Design the liquid-holding body of a disposable 1000 µl pipette tip, 20 million a year; positions run from its mouth. A pipette cone, 6.8 mm across at its end and widening 0.07 mm per mm, seats 9 mm deep and must seal with a push of 35 N or less, an ejector sleeve of 8 mm bore pushes on the mouth's end, a porous plug 6.3 mm across with 0.3 mm chamfers must stay between 25.5 and 30.5 mm, and the body hangs in a 7.9 mm rack hole at 9 mm pitch, 100 mm free below the deck, under pushes of 67 N. Beyond the plug it shows and holds 1000 µl of water or ethanol solution with 100 µl spare, draws 1 ml/s, reaches 80 mm into a 9 mm tube and takes 1 N sideways at its end, at 4 to 80 °C.

Clear medical polypropylene, injection moulded over one core, suits the liquids and the quantity, and it stretches enough to strip off small undercuts. Every outside face narrows toward the nose, so the cavity parts at the rim.

The collar is 8.75 mm across for the 9 mm pitch and 11 mm high. Its 8.44 mm shoulder carries 67 N on the deck at 9.7 MPa. Inside, three rings 0.12 mm proud have their crests on a taper of 7.40 mm at the mouth, 0.03 mm under the seated cone. They grip with less force than a full-length taper would. A ramp meets the cone's end at 9 mm and steadies the tip.

The plug's bore narrows to 6.18 mm at a conical stop, with a 0.05 mm bead behind the plug.

The barrel stays wide to 78 mm and then closes to a 0.8 mm hole at 101 mm. With a 0.4 mm wall from 51 mm on, it holds 1,170 µl. The 1 N side load bends it to 5.2 MPa.

CAD program (build123d, mm):

```python
"""Tip body."""

from math import radians, tan
from build123d import *

COLLAR_D = 8.75
COLLAR_H = 11  # its shoulder, 8.44 across, rests on the rack's deck
COLLAR_DRAFT = 0.5  # degrees
BANDS = 3
BAND_H = 2.2
BAND_STEP = 0.04  # on the diameter
SHOULDER_R = 0.1  # in the shoulder's root
NECK_D = 7.75  # hangs free in the rack's 7.9 hole
NECK_END_D, NECK_END_Z = 7.45, 27
WAIST_D, WAIST_Z = 6.1, 51
NOSE_D, NOSE_Z = 5.3, 78
END_D, LENGTH = 1.6, 101
BLEND_R = 40
WALL = 0.4  # from the waist on, 0.6 in the neck; leaves an orifice of 0.8 and a chamber of 1170 µl
SOCKET_D = 7.4
SOCKET_TAPER = 0.07  # on the diameter
SOCKET_DEPTH = 13
CONE_SEATS = 9
MOUTH_D, LEAD_IN = 8, 0.5  # catches a cone that comes 0.6 off centre
RING_W, RING_H = 1, 0.12  # strips off the core
RAMP_END_Z, RAMP_L = CONE_SEATS + 0.1, 1  # the wall returns to the taper, centres the cone's end and brakes it
PLUG_D, PLUG_H, PLUG_Z = 6.3, 5, 25.5
PLUG_CHAMFER = 0.3  # alike at both ends, so it feeds either way up
PLUG_PRESS = 0.12  # on the diameter at the stop, 0.04 at the plug's other end; the porous plug gives
SEAT_D = PLUG_D - PLUG_PRESS
STOP_Z = PLUG_Z + PLUG_H - PLUG_CHAMFER + PLUG_PRESS / 2
STOP_W = 0.1  # at 45 degrees, under the plug's chamfer
BEAD_H = 0.05  # a ring behind the plug keeps it on the stop; strips off the core


def collar_r(z, steps):
    return (COLLAR_D - steps * BAND_STEP) / 2 - z * tan(radians(COLLAR_DRAFT))


def socket_r(z):
    return (SOCKET_D - SOCKET_TAPER * z) / 2


def relief_r(z):
    return socket_r(z) + RING_H


def seat_r(z):
    return SEAT_D / 2 + (socket_r(SOCKET_DEPTH) - SEAT_D / 2) * (STOP_Z - z) / (STOP_Z - SOCKET_DEPTH)


collar = [(COLLAR_D / 2, 0)]
for band in range(BANDS):
    z = (band + 1) * BAND_H
    collar += [(collar_r(z, band), z), (collar_r(z, band + 1), z)]
neck = [(collar_r(COLLAR_H, BANDS), COLLAR_H), (NECK_D / 2, COLLAR_H), (NECK_END_D / 2, NECK_END_Z)]
barrel = [(WAIST_D / 2, WAIST_Z), (NOSE_D / 2, NOSE_Z), (END_D / 2, LENGTH)]
socket = [(MOUTH_D / 2, 0), *[(relief_r(z), z) for z in (LEAD_IN, RAMP_END_Z - RAMP_L)],
          *[(socket_r(z), z) for z in (RAMP_END_Z, SOCKET_DEPTH)]]
chamber = [(SEAT_D / 2, STOP_Z), (SEAT_D / 2 - STOP_W, STOP_Z + STOP_W), *[(r - WALL, z) for r, z in barrel]]
rings = [(relief_r, (band + 0.5) * BAND_H, RING_H) for band in range(BANDS)]
bead = (seat_r, PLUG_Z + PLUG_CHAMFER - RING_W / 2, BEAD_H)
with BuildPart() as body:
    with BuildSketch(Plane.XZ) as section:
        Polygon(*collar, *neck, *barrel, *reversed(socket + chamber), align=None)
        # Blends between the tapers of neck, barrel and nose
        fillet([v for v in section.vertices() if round(v.Y, 1) in (NECK_END_Z, WAIST_Z, NOSE_Z)], BLEND_R)
        # Root of the shoulder
        fillet(section.vertices().sort_by_distance((NECK_D / 2, COLLAR_H))[0], SHOULDER_R)
        # Sealing rings, and the bead behind the plug
        for bore_r, z, height in (*rings, bead):
            low, high = z - RING_W / 2, z + RING_W / 2
            with BuildLine():
                arc = ThreePointArc((bore_r(low), low), (bore_r(z) - height, z), (bore_r(high), high))
                Polyline(arc @ 1, (bore_r(z) + WALL, z), arc @ 0)
            make_face()
    revolve(axis=Axis.Z)

result = body.part
```
